This circuit board controls a 33.5 g indoor quadcopter and joins its four motors, whose axes stand 46 mm from the board's centre on the diagonals. Each motor's holder slides onto a tongue 2.8 mm wide and 1.6 ± 0.1 mm thick, which it grips from 22.4 to 39.9 mm from the centre. From the same centre, with the nose at -x, two rows of ten 0.5 mm square pins at 2 mm pitch pass through at y = ±11. A USB socket 7.5 mm wide occupies x = 14.3 to 19.4, and a radio antenna needs a place at the nose, clear of other copper. Two battery wires are soldered at x = 12, y = 3.2 and 5.2. Each motor socket has two 0.3 mm square pins, 1.25 mm apart and 16.8 mm out. Each motor lifts 0.15 N; a hard landing pushes up 3.3 N at 51 mm from the centre. The supply carries 6 A, and 3,000 boards are needed a year.

The board has to be structure as well as circuit, so I use FR4 in six layers, etched and routed in one piece.

Four arms 2.8 mm wide run out to 39.9 mm. At the root, 21.8 mm from the centre, the landing gives 3.3 N × 29 mm / 1.19 mm³ = 80 MPa, which the laminate bears. Full thrust gives only 3 MPa. The arm tips have 0.5 mm corners to lead them into the motor holders.

Hollow arcs join the arms, 14.2 mm from the centre at the waist. They save board where no connector needs it and widen from each arm into the body. A nose 3.4 mm wide carries the radio antenna away from the other circuits. A 9.6 mm tail supports the USB socket, which overhangs its end by 0.7 mm.

The port holes are 1 mm, since a 0.5 mm square pin measures 0.71 mm across its corners. The motor-socket holes are 0.5 mm for the same reason. Two rounded ears at the sides have 1.6 mm holes.

The model, in CadQuery:

```python
"""Main board."""

import math
import cadquery as cq

ARMS = {"front right": 135, "rear right": 45, "rear left": -45, "front left": -135}  # M1 to M4
MAIN_T = 1.6
ARM_W, ARM_ROOT, ARM_TIP = 2.8, 21.8, 39.9
WAIST = 14.2  # centre to the hollow edge between two arms
EAR_D, EAR_AT, EAR_HOLE = 4, 15, 1.6
NOSE_W, NOSE_TIP = 3.4, 19.2
TAIL_W, TAIL_END = 9.6, 18.7
ROUTER_R = 1
PIN_PITCH = 2
PIN_COUNT = 10
PIN_ROW = 11
PIN_HOLE = 1
PIN_XS = [(n - (PIN_COUNT - 1) / 2) * PIN_PITCH for n in range(PIN_COUNT)]
PIGTAIL_X, PIGTAIL_Y, PIGTAIL_HOLE = 12, 4.2, 1
POWER_PITCH = 2
PLUG_PITCH, PLUG_AT = 1.25, 17.3
PLUG_HOLE = 0.5
PLUG_LEG = 0.5


def on_arm(angle, radius, across=0):
    """The place in plan of a point on the arm at that angle."""
    a = math.radians(angle)
    return (
        radius * math.cos(a) - across * math.sin(a),
        radius * math.sin(a) + across * math.cos(a),
    )


def pin_places():
    return [(x, side * PIN_ROW) for side in (-1, 1) for x in PIN_XS]


def at_waist(edge):
    """Whether an upright edge is where an ear, the nose or the tail leaves the waist."""
    c = edge.Center()
    return WAIST < max(abs(c.x), abs(c.y)) < WAIST + 0.6


def at_tip(edge):
    """Whether an upright edge is a corner of an arm's tip."""
    c = edge.Center()
    return math.hypot(c.x, c.y) > ARM_TIP


angles = sorted(ARMS.values())
outline = cq.Workplane("XY").moveTo(*on_arm(angles[0], ARM_ROOT, -ARM_W / 2))
for angle in angles:
    outline = (
        outline.lineTo(*on_arm(angle, ARM_TIP, -ARM_W / 2))
        .lineTo(*on_arm(angle, ARM_TIP, ARM_W / 2))
        .lineTo(*on_arm(angle, ARM_ROOT, ARM_W / 2))
        .threePointArc(on_arm(angle + 45, WAIST), on_arm(angle + 90, ARM_ROOT, -ARM_W / 2))
    )

ears = cq.Workplane("XY").slot2D(2 * EAR_AT + EAR_D, EAR_D, 90).extrude(MAIN_T)
# carries the radio's chip antenna
nose = cq.Workplane("XY").center(-NOSE_TIP / 2, 0).slot2D(NOSE_TIP, NOSE_W).extrude(MAIN_T)
# carries the USB socket
tail = (
    cq.Workplane("XY")
    .center(TAIL_END / 2, 0)
    .rect(TAIL_END, TAIL_W)
    .extrude(MAIN_T)
    .edges("|Z")
    .fillet(ROUTER_R)
)

board = outline.close().extrude(MAIN_T).union(ears).union(nose).union(tail)
board = board.edges("|Z").filter(at_waist).fillet(ROUTER_R / 2)
board = board.edges("|Z").filter(at_tip).fillet(0.5)  # leads the arm into its mount

board = (
    board.faces(">Z")
    .workplane(origin=(0, 0, 0))
    .pushPoints(pin_places())
    .hole(PIN_HOLE)
    .pushPoints([(0, EAR_AT), (0, -EAR_AT)])
    .hole(EAR_HOLE)
    .pushPoints([(PIGTAIL_X, PIGTAIL_Y + side * POWER_PITCH / 2) for side in (-1, 1)])
    .hole(PIGTAIL_HOLE)
    .pushPoints(
        [on_arm(angle, PLUG_AT - PLUG_LEG, side * PLUG_PITCH / 2) for angle in angles for side in (-1, 1)]
    )
    .hole(PLUG_HOLE)
)

result = board
```
